The 22 L spray tank of a drone is a hollow HDPE moulding with a 3 mm wall. It needs an outlet in the middle of its nearly flat floor, which rises 1° to the front and the rear from a line through that middle.

- A screw cap with an M36 x 2 thread carries the hose coupling and seals with a flat 2 mm rubber ring against the outlet's end.
- A strainer, 23.6 mm across with a 28 mm rim, goes up through the outlet. Its rim is held between outlet and seal.
- The tank's floor can be drilled before the outlet is fitted.
- Load: the head of liquid, under 5 kPa, plus the tightening of the cap and tugs on the hose.
- It must never leak crop chemicals.
- One for each aircraft, 300 a year.

Few glues hold on HDPE, but it welds well to itself, so the outlet is HDPE too and is spin-welded to the floor. A spigot centres it in a drilled 30 mm hole. I turn the spigot to 29.7 mm, because at 30 mm it would rub and melt in the hole before the flange met the floor. A 42 mm flange gives about 680 mm² of weld face round that hole, once it has melted into the floor's slope: at first it touches only along a line, with a gap of 21 × tan 1° = 0.37 mm at its front and rear edges. A weld that doesn't close the gap can leak, so the flange is 3.3 mm thick, of which the upper 0.8 mm is stock for the weld. From the first touch, the weld must sink it by those 0.8 mm. That leaves 0.8 − 0.37 = 0.43 mm to melt at the front and rear edges too, and brings the spigot's end level with the inside of the floor.

The bore is 24 mm, just enough for the strainer. The lower end is a flat ring 32.8 mm across, on which the strainer's rim and the seal lie. The outlet stands 20 mm below the floor and carries nearly 12 mm of thread, about six turns.

At 300 a year I turn it from bar. A moulded thread would need an unscrewing or split tool, which so few parts don't repay. The thread is cut last, with the part held by its flange.

CAD program (CadQuery, mm):

```python
"""Sump boss: the tank's outlet, upright on the z axis.

Heights count from the ground under the aircraft; the underside of the tank's floor is at z = 197.
"""

import cadquery as cq

TANK_WALL = 3
TANK_LOW = 197
SUMP_D = 36
SUMP_END = 177
SUMP_BORE = 24
SUMP_SPIGOT = 30  # the floor's hole for the spigot
SPIGOT_PLAY = 0.3  # lets the spigot spin in that hole
WELD_STOCK = 0.8  # on top of the flange; the weld melts it into the floor's slope
SUMP_OUTSIDE = [(16.4, SUMP_END), (16.4, SUMP_END + 1.5), (SUMP_D / 2, SUMP_END + 2.2), (SUMP_D / 2, TANK_LOW - 2.5), (21, TANK_LOW - 2.5), (21, TANK_LOW + WELD_STOCK),
                ((SUMP_SPIGOT - SPIGOT_PLAY) / 2, TANK_LOW + WELD_STOCK), ((SUMP_SPIGOT - SPIGOT_PLAY) / 2, TANK_LOW + TANK_WALL)]


result = (
    cq.Workplane("XZ")
    .polyline(SUMP_OUTSIDE + [(SUMP_BORE / 2, SUMP_OUTSIDE[-1][1]), (SUMP_BORE / 2, SUMP_END)])
    .close()
    .revolve(360, (0, 0, 0), (0, 1, 0))
)
```
